The lid of a bench thermal cycler swings through 100 degrees on one pin, which you are to design.

All positions are along the pin, from its middle, and the same on both sides:

- **Lid knuckles:** 13 to 31 mm.
- **Base knuckles:** 31.4 to 45 mm.
- **Bores:** 4.2 mm in all four, curled from 2 mm sheet.
- **Torsion spring:** its coil surrounds the pin between the lid knuckles and has a 6 mm bore.

With the lid pressing on the tubes at 300 N, the hinge takes 148 N from them. The spring, wound to about 800 N mm when the lid is shut, bears on the base through an 11 mm leg and adds about 60 N once the lid's weight is taken off. That makes 208 N, or 104 N a side, lid up against base. When the lid is opened, only its weight and the spring act.

The pin goes in from one end after the spring is in place. It must not creep out in years of use, yet a service engineer should be able to remove it. The lid's tail leaves 96 mm of length. The hinge is wiped with 70% ethanol. We build 3,000 instruments a year.

Bending decides whether the pin is strong enough. With each load at the middle of its knuckle, the lever is 38.2 - 22 = 16.2 mm, and a 4 mm pin sees 104 x 16.2 / 6.28 = 268 MPa. Annealed stainless 303 yields at about 240 MPa and could bend; cold-drawn, it yields at about 400 MPa and holds. A 3 mm pin would see 636 MPa and bend even so. In the 4.2 mm bores, 4 mm leaves 0.2 mm of play, so the pin turns freely.

I turn it from cold-drawn 303 bar, and the order must say cold-drawn: it cuts cleanly and does not rust when wiped.

A head at one end would need thicker bar. Instead both ends have a groove, 3.2 mm across and 0.7 wide, for a standard E-clip that comes off with a screwdriver. The grooves start 45.3 mm from the middle, 0.3 mm outside the knuckles, so the clips never pinch the hinge. They also lie beyond the loaded length, where the thinner section does no harm.

The pin is 95.4 mm long and fits the 96 mm. Chamfers of 0.6 mm at both ends help it through four knuckles and a coil.

The part in CadQuery (millimetres):

```python
"""Hinge pin."""

import cadquery as cq

PIN_D = 4
CLIP_GROOVE = (3.2, 0.7)
BASE_X = 45


def turned(*profile):
    """A round piece from its (radius, z) corners."""
    return cq.Workplane("XZ").polyline(profile).close().revolve(360, (0, 0, 0), (0, 1, 0))


def pin_profile(grip):
    """A pin with a clip groove just outside each end of the grip."""
    r, root, groove = PIN_D / 2, CLIP_GROOVE[0] / 2, grip + 0.1
    half = [
        (r, groove),
        (root, groove),
        (root, groove + CLIP_GROOVE[1]),
        (r, groove + CLIP_GROOVE[1]),
        (r, grip + 1.9),
        (r - 0.6, grip + 2.5),
        (0, grip + 2.5),
    ]
    return [(radius, -z) for radius, z in reversed(half)] + half


HINGE_GRIP = BASE_X + 0.2

result = turned(*pin_profile(HINGE_GRIP))
```
